Each propeller of a quadcopter is held down by a nut on a threaded shaft. This piece goes between the nut and the plastic hub.

- Hub: polycarbonate, flat on top, 16.4 mm across.
- Shaft: M5, ending 9.5 mm above the hub's top face.
- Nut: M5 lock nut, 8 mm across flats and 6.2 to 6.8 mm high. The shaft's end must show above it.
- The propeller pulls upward with up to 25 N and turns at up to 21,500 rpm, so the piece must run true and be light.
- It is taken off and refitted in the field, outdoors.
- 12,000 are needed a year.

Polycarbonate creeps and cracks under a small, hard nut, so the washer's job is to spread the force. At 17 mm across it covers the whole hub, about 190 mm², where the nut alone would press on 35 mm² at most.

It is 2 mm thick. Even with a 6.8 mm nut that leaves 0.7 mm of shaft showing, so the thread reaches through the nut's locking ring.

The top is coned from the rim, which is 0.8 mm high, to a flat 10 mm across. That still carries the nut's corners, at 9.2 mm, and takes off metal where it would weigh most on a spinning part.

Turning from 7075 bar gives cone, face and 5.2 mm bore on one axis, which keeps the piece balanced. It is anodised against weather.

The part in build123d (millimetres):

```python
"""Propeller washer."""

from build123d import *

M5_CLEAR = 5.2
PROP_WASHER, WASHER_TOP_D, WASHER_RIM = (17, 2), 10, 0.8


def turned(profile):
    """A solid of revolution about z from its (radius, height) outline."""
    with BuildPart() as solid:
        with BuildSketch(Plane.XZ):
            Polygon(*profile, align=None)
        revolve(axis=Axis.Z)
    return solid.part


d, h = PROP_WASHER
with BuildPart() as washer:
    add(turned([(M5_CLEAR / 2, 0), (d / 2, 0), (d / 2, WASHER_RIM), (WASHER_TOP_D / 2, h), (M5_CLEAR / 2, h)]))

result = washer.part
```
